This shaft holds the tip of the drone's cargo hook and lets it drop after a quarter turn. The datum is the middle of the hook, on the shaft's axis.

The hook is 14.2 mm wide and presses with 265 N, or 530 N when the sling snatches. Two lined bushes, 10 mm in bore, lie from 7.5 to 13.5 mm on either side. Allow 1 mm of end play, since the plate between them varies. On the right a servo's dog turns the shaft, but must let it run a quarter turn ahead; the dog's quarter tooth is 16 mm across, its tip begins at 13.8 mm and the dog's full round body at 17.6 mm. On the left sits a 3 mm hand lever with an 8.2 mm hole that has a flat 3.1 mm from the centre, held by an M4 screw. The shaft must go in from the right. Friction has to stay low in wet and dust. One per aircraft, 60 a year.

The hook rubs on this shaft under full load, so it needs a hard, smooth, rustproof surface: 420 stainless, hardened to 48 HRC and ground to 9.98 mm where it runs.

The middle 16.6 mm is milled away to the axis. The round half holds the hook, and a quarter turn brings the flat round. That covers the hook's width and the end play. With 530 N at mid-span between the bushes, 21 mm apart, the half section sees about 117 MPa.

On the right a 16 mm head, also cut to a half-round, meets the dog and stops the shaft from passing through its bush. On the left the end steps down to 8 mm with a flat 3 mm from the axis, which drives the lever, and has an M4 thread. The journal is 28 mm long over bushes that span 27 mm, which gives the 1 mm of play. All three flats are milled in one set-up, so their angles agree.

The model, in CadQuery:

```python
"""Latch shaft."""

import cadquery as cq

EDGE = 0.5  # lead-in chamfers
PITCH = {3: 0.5, 4: 0.7, 5: 0.8, 6: 1, 8: 1.25}  # metric coarse
KEEL_T = 15
LATCH_RUN = 9.98
LATCH_HEAD = 16
LATCH_BUSH_L = 6
LATCH_PLAY, LATCH_HEAD_H = 1, 2.8  # latch and hook have end play for the keel, which is plate as rolled, and for the bushes' lengths
DOG_PLAY = 0.3
LEVER_T = 3
LEVER_SEAT = 8
LEVER_FLAT = 3


def tapped(size, length):
    """A thread of that length, in a hole drilled two pitches deeper."""
    d, depth = round(size - PITCH[size], 1), length + 2 * PITCH[size]
    return half_section([(0, 0), (size, 0), (size, length), (d, length), (d, depth), (0, depth + 0.3 * d)]).revolve(360, (0, 0), (0, 1))


def half_section(points):
    """The section that is revolved, from (diameter, station) points."""
    return cq.Workplane("XZ").polyline([(d / 2, z) for d, z in points]).close()


LATCH_BUSH_END = KEEL_T / 2 + LATCH_BUSH_L
JOURNAL, DOG_Z = LATCH_BUSH_END + LATCH_PLAY / 2, LATCH_BUSH_END + DOG_PLAY  # half its length; the tip of the dog's tooth
LATCH_FLAT, LATCH_TOP, LATCH_END = KEEL_T + LATCH_PLAY + 0.6, JOURNAL + LATCH_HEAD_H, 0.2 - JOURNAL - LEVER_T
LATCH_OUTSIDE = [(LEVER_SEAT - 2 * EDGE, LATCH_END), (LEVER_SEAT, LATCH_END + EDGE), (LEVER_SEAT, -JOURNAL), (LATCH_RUN - 0.6, -JOURNAL), (LATCH_RUN, 0.3 - JOURNAL), (LATCH_RUN, JOURNAL),
                 (LATCH_HEAD, JOURNAL), (LATCH_HEAD, LATCH_TOP)]
LATCH_HOLE = tapped(4, 8).translate((0, 0, LATCH_END))
LATCH_FLATS = [(0, -LATCH_FLAT / 2, LATCH_FLAT / 2), (0, DOG_Z - LATCH_PLAY, LATCH_TOP), (LEVER_FLAT, LATCH_END, -JOURNAL)]  # from the axis, from, to: for hook, dog and lever

latch = half_section([(0, LATCH_END)] + LATCH_OUTSIDE + [(0, LATCH_TOP)]).revolve(360, (0, 0), (0, 1))
for off_axis, start, end in LATCH_FLATS:
    flat = cq.Workplane("XY").box(LATCH_HEAD, LATCH_HEAD, end - start, centered=(True, False, False))
    latch = latch.cut(flat.translate((0, -off_axis - LATCH_HEAD, start)))
latch = latch.cut(LATCH_HOLE)

result = latch
```
